In a solar connector this contact takes 30 A from a 4 mm pin, which enters it by 8 mm, and passes it to a crimped cable of 4 to 6 mm² stripped over 7 mm. A separate spring band, 9.0 mm long and 4.54 mm over its corners, touches the pin and has to be kept inside. With the contact's front as datum, the housing stops it there with a step that has a 4.3 mm hole, guides it in a 5.4 mm bore, and holds it against 89 N with six steel tongues whose tips lie at 22.25 mm, 4.4 mm apart across the axis; a cable seal begins at 42.4 mm. Yearly need: 2,000,000.

Since the band does the springing, the body can be plain copper, which conducts well. I head it cold from wire in two blows, one for each end's bore. Punches that move along the axis can't form the waist or the sight hole, so the waist is turned in and the hole drilled afterwards. Turning the whole contact from bar would lose about a third of the copper.

The band's bore is 4.55 mm wide and 9.9 mm deep. In a 5.3 mm rod that leaves a tube of 5.8 mm², or about 5 A/mm². Once the band is in, the front 0.8 mm is rolled in to 4.15 mm. The pin still passes, and the band is trapped with 0.1 mm of end play.

The catching edge is at 22 mm, 0.25 mm ahead of the tongues, so they can drop in. The waist behind it is 4.3 mm across and 2.6 mm long. The crimp barrel is 3.6 mm inside and 7 mm deep, with a bell mouth and a 1.2 mm sight hole. The contact ends at 36 mm, clear of the seal.

The model, in FreeCAD:

```python
"""Socket contact. The spring band lies between the bore's floor and the rolled lip."""

import FreeCAD as App
import Part
from FreeCAD import Vector

EDGE = 0.2
LEAD_IN = 1.2
CONTACT_D = 5.3
WAIST_D = 4.3
WAIST_L = 2.6
SHANK_L = 14
CRIMP_BORE_D, CRIMP_MOUTH_D, CRIMP_L, SIGHT_D, SIGHT_X = 3.6, 4.4, 7, 1.2, 0.8
SOCKET_CATCH, BAND_BORE_D, LIP_D, LIP_L = 22, 4.55, 4.15, 0.8
BAND_HOOP_L = 1.5
LEAF_ROOT = 0.5
LEAF_L = 7
BAND_PLAY = 0.1
LEAF_X = BAND_HOOP_L + LEAF_ROOT
BAND_END = LIP_L + BAND_PLAY + LEAF_X + LEAF_L
SOCKET_BORE = [(BAND_END, 0), (BAND_END, BAND_BORE_D / 2)]


def turned(profile):
    """The solid of revolution of (x, radius) points about X."""
    points = [Vector(x, r, 0) for x, r in profile]
    face = Part.Face(Part.makePolygon(points + points[:1]))
    return face.revolve(Vector(0, 0, 0), Vector(1, 0, 0), 360)


def crimp_barrel(end):
    """The closed barrel with its bell mouth, as (x, radius)."""
    return [(end - EDGE, CONTACT_D / 2), (end, CONTACT_D / 2 - EDGE), (end, CRIMP_MOUTH_D / 2), (end - LEAD_IN / 2, CRIMP_BORE_D / 2),
            (end - CRIMP_L, CRIMP_BORE_D / 2), (end - CRIMP_L - 0.5, 0)]


def groove(start, end, d, floor_d):
    return [(start, d / 2), (start, floor_d / 2), (end, floor_d / 2), (end, d / 2)]


def contact(front, catch):
    """A contact with that front: the ring's tongues drop into its waist, and a sight hole shows the strands."""
    end = catch + SHANK_L
    body = turned([*front, *groove(catch, catch + WAIST_L, CONTACT_D, WAIST_D), *crimp_barrel(end)])
    sight = Part.makeCylinder(SIGHT_D / 2, CONTACT_D, Vector(end - CRIMP_L + SIGHT_X, 0, 0))
    return body.cut(sight)


lip = [(LIP_L, BAND_BORE_D / 2), (LIP_L / 2, LIP_D / 2), (0, LIP_D / 2), (0, LIP_D / 2 + 0.3), (LIP_L, CONTACT_D / 2)]

result = contact([*SOCKET_BORE, *lip], SOCKET_CATCH)
Part.show(result)
```
